- A touchscreen sits in a pocket from behind, its face against the rim of a window. Behind the pocket stands a flat metal sheet, from 35 mm below the screen's middle to 31 above it; above that, a plastic edge continues in the same plane, broken by a slot for a lead, 12 mm wide, whose middle lies 48 mm left of the screen's, seen from the front. This part holds the screen forward so that it doesn't rattle, and takes up the tolerances.
- Screen: 124 x 77 mm, 6 thick, corner radius 3.5. Pocket: 124.6 x 77.6, 7 deep. So 1 mm is left behind the screen.
- From the middle of the screen's back, an electronics housing of 84 x 46 mm passes through a centred hole of 86 x 48 in the sheet.
- Load: fingers pressing on the screen. The screen's case is thin plastic and must not be bent.
- Indoors, 5 to 40 °C, 150 a year.

The gap of 1 mm varies with the pocket, the screen and the sheet, so the filler has to be soft. Foam 1.5 mm thick is squeezed by a third. It still presses if the gap opens by a few tenths, and it doesn't bend the case if the gap closes by as much.

It is a closed ring, so it presses on all four sides of the screen, close to the window's rim that backs it. Outside it measures 123 x 76 mm, half a millimetre inside the screen on each side, so it doesn't catch on the pocket's wall.

The opening is 111 x 64 mm. That leaves a band 6 mm wide, which is easy to handle, and keeps it 12.5 and 8 mm clear of the hole in the sheet. The sides bear on the metal and the top on the plastic edge, except for the 12 mm of its 123 that bridge the slot. The bottom bears with only 3 of its 6 mm, so its pressure is to be tested. The ring is cut flat from sheet and needs no adhesive, since the pocket holds it.

The part in CadQuery (millimetres):

```python
"""Screen gasket."""

import cadquery as cq

SCREEN_W = 124
SCREEN_H = 77
SCREEN_R = 3.5
GASKET_T = 1.5


def rounded(width, height, r):
    return (
        cq.Workplane("XY")
        .rect(width, height)
        .extrude(GASKET_T)
        .edges("|Z")
        .fillet(r)
    )


gasket = rounded(SCREEN_W - 1, SCREEN_H - 1, SCREEN_R).cut(
    rounded(SCREEN_W - 13, SCREEN_H - 13, SCREEN_R)
)

result = gasket
```
